All of a bag gripper hangs from this part. The datum is the tool axis at its upper face, x along the bag.

Above is a round adapter, 286 mm across, with a spigot 90 across and 5 long. Six M10 bolts come down through it on a 266 circle, at 30°, 90° and so on, and reach 17 mm below the datum. On a 125 circle six M10 screw heads, 16 across and 10 high, hang from it at 0°, 60° and so on, and a 10 mm pin at 30° sticks out by 8. Two frame beams lie on top at the ends, held by M8 screws from above at (±100, ±156). Below, a bracket 20 thick hangs on two M8 screws at (±74, 35).

A rotary union on the axis, 60 across with two flats 50 apart, reaches 24 mm below the datum and must be turned along, loosely. The load is 3.7 kN downward, with acceleration. 300 a year.

The load goes from the bolt circle to beams a few centimetres away, so a flat plate does it: 6061-T6, 260 by 360 by 20, laser-cut. The thickness is set by the threads. The M10 bolts reach 17 mm into the 20, which gives 1.7 diameters in aluminium, and each bolt carries only about 0.6 kN.

A seat of 90 H7, 6 deep, centres the plate on the adapter's spigot. A 10.1 mm hole for the pin sets its angle, with a little play because the spigot already locates it. Six 18 mm holes clear the screw heads, so the adapter can stay on the robot when the gripper comes off.

A slot 52.5 wide turns the union by its flats with 1.25 mm a side. It is 72 long, which leaves 6 mm at each end. The two bracket screws are counterbored 9 deep, which sinks their heads below the upper face.

CAD program (build123d, mm):

```python
"""Centre plate. z = 0 is its lower face, 20 mm under the datum."""

import math
from collections import namedtuple
from build123d import *

UP = (0, 0, 1)
FRONT = (1, 0, 0)
FAR = (0, 1, 0)
SIDES = (-1, 1)
PITCH = {3: 0.5, 4: 0.7, 5: 0.8, 6: 1, 8: 1.25, 10: 1.5, 12: 1.75, 16: 2, 20: 2.5, 24: 3}
CLEAR = {3: 3.4, 4: 4.5, 5: 5.5, 6: 6.6, 8: 9, 10: 11, 12: 13.5, 16: 17.5, 20: 22}
HEAD = {3: 5.5, 4: 7, 5: 8.5, 6: 10, 8: 13, 10: 16, 12: 18, 16: 24, 20: 30, 24: 36}
LEAD_IN = 0.8
Eye = namedtuple("Eye", "x y r")  # in an outline: a round end about this centre
Holes = namedtuple("Holes", "kind d depth points out through sink")


def tangents(circles):
    """Heading of the line that leaves each circle for the next; a negative radius is a hollow."""
    return [math.atan2(v - y, u - x) + math.asin((r - s) / math.hypot(u - x, v - y))
            for (x, y, r), (u, v, s) in zip(circles, circles[1:] + circles[:1])]


def chamfered(corner, *neighbours):
    if len(corner) == 2 or corner[2] >= 0:
        return [corner]
    here = Vector(corner[:2])
    return [tuple(here + (here - Vector(p[:2])).normalized() * corner[2])[:2] for p in neighbours]


def outline(corners, inset=0):
    """A closed wire through corners (x, y), (x, y, radius) or (x, y, -chamfer) and round Eyes, moved inward by inset."""
    corners = [p for a, c, b in zip(corners[-1:] + corners, corners, corners[1:] + corners[:1]) for p in chamfered(c, a, b)]
    if sum(a[0] * b[1] - a[1] * b[0] for a, b in zip(corners, corners[1:] + corners[:1])) < 0:
        corners = corners[::-1]
    ways, circles = tangents([c if isinstance(c, Eye) else (*c[:2], 0) for c in corners]), []
    for k, c in enumerate(corners):
        turn = math.remainder(ways[k] - ways[k - 1], math.tau)
        r, mid = math.copysign(c[2], turn) if len(c) > 2 else 0, ways[k - 1] + turn / 2
        reach = r / math.cos(turn / 2)
        circles.append(c if isinstance(c, Eye) else (c[0] - reach * math.sin(mid), c[1] + reach * math.cos(mid), r))

    def on(k, way):
        x, y, r = circles[k % len(circles)]
        return Vector(x + (r - inset) * math.sin(way), y - (r - inset) * math.cos(way))

    edges = []
    for k, (_, _, r) in enumerate(circles):
        if r:
            turn = (ways[k] - ways[k - 1]) % math.copysign(math.tau, r)
            edges.append(Edge.make_three_point_arc(on(k, ways[k - 1]), on(k, ways[k - 1] + turn / 2), on(k, ways[k])))
        if (on(k, ways[k]) - on(k + 1, ways[k])).length > 1e-6:
            edges.append(Edge.make_line(on(k, ways[k]), on(k + 1, ways[k])))
    return Wire(edges)


def rect(x0, x1, y0, y1, r=0):
    return [(x0, y0, r), (x1, y0, r), (x1, y1, r), (x0, y1, r)]


def across(axis, at):
    """Sketch plane square to an axis: it carries (y, z) for x, (x, z) for y and (x, y) for z."""
    return {"x": Plane.YZ.offset(at), "y": Plane.XZ.offset(-at), "z": Plane.XY.offset(at)}[axis]


def facing(point, out, x=None):
    """A place whose z points along out."""
    return Plane(point, x_dir=x or (FRONT if not out[0] else UP if out[1] else FAR), z_dir=out).location


def spun(profile, point=(0, 0, 0), out=UP):
    """A half section (radius, height), revolved."""
    with BuildPart() as part:
        revolve(Plane.XZ * Face(outline(profile)), Axis.Z)
    return part.part.transform_shape(Matrix(facing(point, out).wrapped.Transformation()))


def polar(r, angle):
    return r * math.cos(math.radians(angle)), r * math.sin(math.radians(angle))


def ring(count, r, centre, axis="z", start=0, step=None):
    """Points of a bolt circle."""
    spots = [polar(r, start + k * (step or 360 / count)) for k in range(count)]
    return [tuple(Vector(centre) + across(axis, 0).from_local_coords(spot)) for spot in spots]


def four(x, y, z):
    return [(i * x, j * y, z) for i in SIDES for j in SIDES]


def tapped(size, depth, points, out, through=False):
    return Holes("tap", size, depth, points, out, through, 0)


def cleared(size, depth, points, out, sink=0):
    """Clearance holes for screws of that size, counterbored sink deep."""
    return Holes("drill", CLEAR[size], depth, points, out, True, (HEAD[size] + 2, sink) if sink else 0)


def drilled(d, depth, points, out, through=True):
    return Holes("drill", d, depth, points, out, through, 0)


def bored(d, depth, points, out, through=False):
    """H7 seats, each with a lead-in."""
    return Holes("bore", d, depth, points, out, through, 0)


def hole_tools(*sets):
    """What the holes take away. A blind thread is drilled three pitches deeper."""
    tools = []
    for h in sets:
        r = h.d / 2
        mouth = [(h.sink[0] / 2, 0), (h.sink[0] / 2, -h.sink[1]), (r, -h.sink[1])] if h.sink else [(r, 0)]
        mouth = [(r + LEAD_IN, 0), (r, -LEAD_IN)] if h.kind == "bore" else mouth
        floor = [(r, -h.depth), (0, -h.depth)]
        if h.kind == "tap" and not h.through:
            core, end = r - PITCH[h.d] / 2, -h.depth - 3 * PITCH[h.d]
            floor[1:] = [(core, -h.depth), (core, end), (0, end)]
        tool = spun([(0, 0), *mouth, *floor])
        tools += [tool.moved(facing(p, h.out)) for p in h.points]
    return tools


FLANGE_BOLT_R = 62.5
FLANGE_PIN = (10, 28, 8)
FLANGE_PIN_AT = polar(FLANGE_BOLT_R, 30)
SWIVEL_SLOT = 52.5
PLATE_T = 20
ADAPTER_BOLT_R = 133
ADAPTER_SPIGOT = (90, 5)
CENTRE_X, CENTRE_Y = 130, 180
PAD_CYLINDER = (130, 50, 150)
CENTRE_HOLES = [tapped(10, PLATE_T, ring(6, ADAPTER_BOLT_R, (0, 0, PLATE_T), start=30), UP, True), tapped(8, PLATE_T, four(100, 156, PLATE_T), UP, True),
                cleared(8, PLATE_T, [(s * 74, PAD_CYLINDER[1] / 2 + PLATE_T / 2, PLATE_T) for s in SIDES], UP, 9),
                drilled(FLANGE_PIN[0] + 0.1, PLATE_T, [(*FLANGE_PIN_AT, PLATE_T)], UP), drilled(HEAD[10] + 2, PLATE_T, ring(6, FLANGE_BOLT_R, (0, 0, PLATE_T)), UP)]
CENTRE_SEAT = bored(ADAPTER_SPIGOT[0], ADAPTER_SPIGOT[1] + 1, [(0, 0, PLATE_T)], UP)
corners = rect(-CENTRE_X, CENTRE_X, -CENTRE_Y, CENTRE_Y, 15)
thickness = PLATE_T
holes = [*CENTRE_HOLES, CENTRE_SEAT]
windows = [rect(-36, 36, -SWIVEL_SLOT / 2, SWIVEL_SLOT / 2, 10)]

with BuildPart() as part:
    with BuildSketch():
        add(Face(outline(corners)))
        for window in windows:
            add(Face(outline(window)), mode=Mode.SUBTRACT)
    extrude(amount=thickness)
    if holes:
        add(hole_tools(*holes), mode=Mode.SUBTRACT)

result = part.part
```
